A pump body is cooled by water in a tube wound round it. This is one length of that tube, between two others.

- The body here is a cylinder of 126 mm outside radius. Heights start at this length's lower end.
- Both neighbours are 304L tube, 10 mm outside with a 1.5 mm wall. Their ends lie level and tangential, 148 mm from the axis to the tube's centre. The upper end is 405 degrees further round, anticlockwise seen from above, and 28 mm higher.
- Both joints must stay reachable all round for a welding torch.
- 315 degrees from the start, two 10 mm tubes enter the body at height 34, 15 mm either side of a radial line. Do not touch them.
- Elsewhere, lie within 0.2 mm of the body for heat contact.
- Water: 2 l/min, 4 bar.
- Quantity: 300 a year.

The joints need air round them and the rest needs contact, so the tube hugs the body and lifts off only at its ends. It is 10 × 1.5 mm 304L like its neighbours, bent by machine from about 0.95 m. At 4 bar the hoop stress is only 0.4 × 3.5 / 1.5 = 1 MPa.

For 325 degrees the centre line runs at 131.15 mm radius, which leaves a 0.15 mm gap for braze. At each end the tube leaves along a 65 mm tangent, turns 40 degrees at 25 mm radius and finishes with 18 mm straight. That puts 17 mm of clear space between tube and body at the joint. The 25 mm radius is 2.5 tube diameters.

The rise is 25 mm a turn, steeper over the last 50 degrees on the body at each end. It is complete before the ends lift, so both finish level. Under the two entering tubes about 1 mm stays free.

The model, in CadQuery:

```python
"""Bulge coil. The origin is the middle of the tube's lower end; the body's axis is parallel to z, 148.15 mm away towards +y."""

from math import ceil, cos, degrees, pi, radians, sin, sqrt
import cadquery as cq

BULGE_R = 126
WATER_D = 10
WATER_WALL = 1.5
JOINT_BEND = 25
BRAZE_GAP, ROOT_GAP = 0.15, 0.1
STANDS_OFF = WATER_D / 2 + BRAZE_GAP
COIL_PITCH = 25
BULGE_WRAP = 405  # a length of its own, as tube comes 6 m long; it ends a quarter turn past the two entering tubes
LIFT, LIFT_ANGLE = 17, 40  # at the two butt welds the tube stands clear of the shell
COIL_EASE = 6  # length over which the pitch changes


def two_arcs(start, enters, end, leaves):
    """Two tangent arcs between two points with given directions."""
    chord, both = end - start, enters + leaves
    arm = chord.dot(chord) / (chord.dot(both) + sqrt(chord.dot(both) ** 2 + 2 * (1 - enters.dot(leaves)) * chord.dot(chord)))
    first = cq.Edge.makeTangentArc(start, enters, (start + end + (enters - leaves) * arm) * 0.5)
    return [first, cq.Edge.makeTangentArc(first.endPoint(), first.tangentAt(1), end)]


def centre_line(moves):
    """Edges of a tube that starts along x: ("FEED", length), ("BEND", angle, radius, pitch)."""
    here, edges = cq.Location(), []
    for (word, *sizes), following in zip(moves, moves[1:] + moves[-1:]):
        if word == "FEED":
            start, here = here, here * cq.Location((sizes[0], 0, 0))
            edges.append(cq.Edge.makeLine(cq.Plane(start).origin, cq.Plane(here).origin))
        else:
            angle, r, pitch = sizes
            slope, ease = pitch / (2 * pi * r), degrees(COIL_EASE / r)
            enters = edges[-1].tangentAt(1)
            first = [ease] if abs(enters.dot(cq.Plane(here).zDir) - slope) > 0.005 else []
            last = [ease] if pitch and following[0] != "BEND" else []
            parts = ceil(angle / 90)
            steps = first + [(angle - sum(first + last)) / parts] * parts + last
            for i, step in enumerate(steps, 1):
                start = cq.Plane(here).origin
                here = here * cq.Location((0, r, pitch * step / 360), (0, 0, 1), step) * cq.Location((0, -r, 0))
                plane = cq.Plane(here)
                leaves = (plane.xDir + plane.zDir * (0 if last and i == len(steps) else slope)).normalized()
                edges += two_arcs(start, enters, plane.origin, leaves)
                enters = leaves
    return edges


def lifted_end(r):
    """A quarter turn that leaves the shell and ends level, with room all round for the welder."""
    angle, lever = radians(LIFT_ANGLE), r - JOINT_BEND
    away = (LIFT + lever * (1 - cos(angle))) / sin(angle)
    return [("BEND", 90 - LIFT_ANGLE, r, COIL_PITCH * 90 / (90 - LIFT_ANGLE)), ("FEED", away),
            ("BEND", LIFT_ANGLE, JOINT_BEND, 0), ("FEED", lever * sin(angle) - away * cos(angle) - ROOT_GAP / 2)]


HIGH_R = BULGE_R + STANDS_OFF
BULGE_COIL = [*lifted_end(HIGH_R)[::-1], ("BEND", BULGE_WRAP - 180, HIGH_R, COIL_PITCH), *lifted_end(HIGH_R)]

path = cq.Workplane(obj=cq.Wire.assembleEdges(centre_line(BULGE_COIL)))
outside, bore = (
    cq.Workplane("YZ").circle(r).sweep(path, combine=False, clean=False, transition="transformed")
    for r in (WATER_D / 2, WATER_D / 2 - WATER_WALL)
)
walls = [*outside.faces("not %PLANE").vals(), *bore.faces("not %PLANE").vals()]
ends = [
    cq.Face.makeFromWires(disc.outerWire(), [hole.outerWire()])
    for disc, hole in zip(outside.faces("%PLANE").vals(), bore.faces("%PLANE").vals())
]

result = cq.Workplane(obj=cq.Solid.makeSolid(cq.Shell.makeShell([*walls, *ends])))
```
